Background: a pool cleaner's debris basket has mesh-covered windows. This part holds a polyester mesh in one of the large ones.

Requirements:
- The window is 156 × 100 mm with 5 mm corners at the wall's inner face, and widens outward by 6° a side.
- The basket's wall is 2.5 mm thick.
- The part goes in from inside the basket, by hand, without separate fasteners.
- Water flows outward. If the mesh clogs, up to 5 kPa pushes the same way.
- No debris may pass round the mesh's edge.
- The mesh is 0.3 mm thick and can't support itself over the whole window.
- Chlorinated water, with regular rinsing under a tap.
- Quantity: 120,000 a year, two in each cleaner.

The frame is moulded in polypropylene directly onto the mesh, which seals its edge and saves a joining step. The mesh lies on the inner side, so the flow presses it onto the bars and its debris side is smooth to rinse.

A flange 4 mm wider than the window all round bears on the wall from within. Pressure therefore seats the panel, and the clips only hold it in place. There are four, each 10 mm wide, two along the top and two along the bottom. They catch about 0.6 mm behind the window's outer edge. Two slides in the mould, one along the top and one along the bottom, form their undersides. Small openings through the flange would save the slides, but each would leave a slit of about half a millimetre behind its barb, where a little fine sand could get past the mesh. The brief allows none, so the flange is closed all round.

Four upright bars and one crossbar, all 2.6 mm wide, divide the mesh into cells about 29 × 46 mm, and leave most of it open.

A fully clogged panel is the weak case: 5 kPa puts about 15 N on each upright over a 94 mm span. If its ends turn freely, that means about 45 MPa in a bar 3 mm deep, which is too much for polypropylene, as it yields at about 30 MPa. The bars are therefore 5 mm deep, which brings the stress down to about 17 MPa. They stand 0.4 mm out of the basket's wall, less than the clips do. A clogged panel still needs a test.

The model, in CadQuery:

```python
"""Long panel. Z = 0 is the outer face of the basket's wall, and +Z points out of the basket."""

import cadquery as cq

WALL = 2.5
DRAFT = 1.0
WINDOW_H = 100
LONG_WINDOW = 156


def prism(w, h, r, z0, z1, draft=DRAFT):
    """A rounded oblong at z0, drawn to z1 and narrowing by the draft (a negative draft widens it)."""
    profile = cq.Sketch().rect(w, h).vertices().fillet(r)
    return cq.Workplane("XY", origin=(0, 0, z0)).placeSketch(profile).extrude(z1 - z0, taper=draft)


MESH_T, PANEL_BACK = 0.3, -WALL - 2.4
BAR_TOP = PANEL_BACK + MESH_T + 5  # bars 5 deep bear the pressure on a clogged mesh

width = LONG_WINDOW
columns = 5
edge = WINDOW_H / 2

panel = (
    prism(width + 8, WINDOW_H + 8, 9, PANEL_BACK, -WALL - 0.05)
    .union(prism(width - 0.4, WINDOW_H - 0.4, 4.8, -WALL - 1, -0.2))
    .cut(prism(width - 5.6, WINDOW_H - 5.6, 2.2, PANEL_BACK - 1, 1, -DRAFT))
)

bars = cq.Workplane("XY", origin=(0, 0, PANEL_BACK))
panel = panel.union(
    bars.rarray(width / columns, 1, columns - 1, 1)
    .rect(2.6, WINDOW_H - 3)
    .extrude(BAR_TOP - PANEL_BACK, taper=DRAFT)
).union(bars.rect(width - 3, 2.6).extrude(BAR_TOP - PANEL_BACK, taper=DRAFT))

# The barbs; two slides, which draw along Y, form their undersides
for x in (-width / 4, width / 4):
    for s in (-1, 1):
        barb = (
            cq.Workplane("YZ", origin=(x, 0, 0))
            .polyline([
                (s * (edge - 2.4), -1),
                (s * (edge - 0.3), -1),
                (s * (edge - 0.3), 0.1),
                (s * (edge + 0.9), 0.1),
                (s * (edge + 0.9), 0.6),
                (s * (edge - 0.6), 2),
                (s * (edge - 2.3), 2),
            ])
            .close()
            .extrude(5, both=True)
        )
        panel = panel.union(barb)

mesh = prism(width - 2.2, WINDOW_H - 2.2, 4, PANEL_BACK - 1, PANEL_BACK + MESH_T, 0)

result = panel.cut(mesh)
```
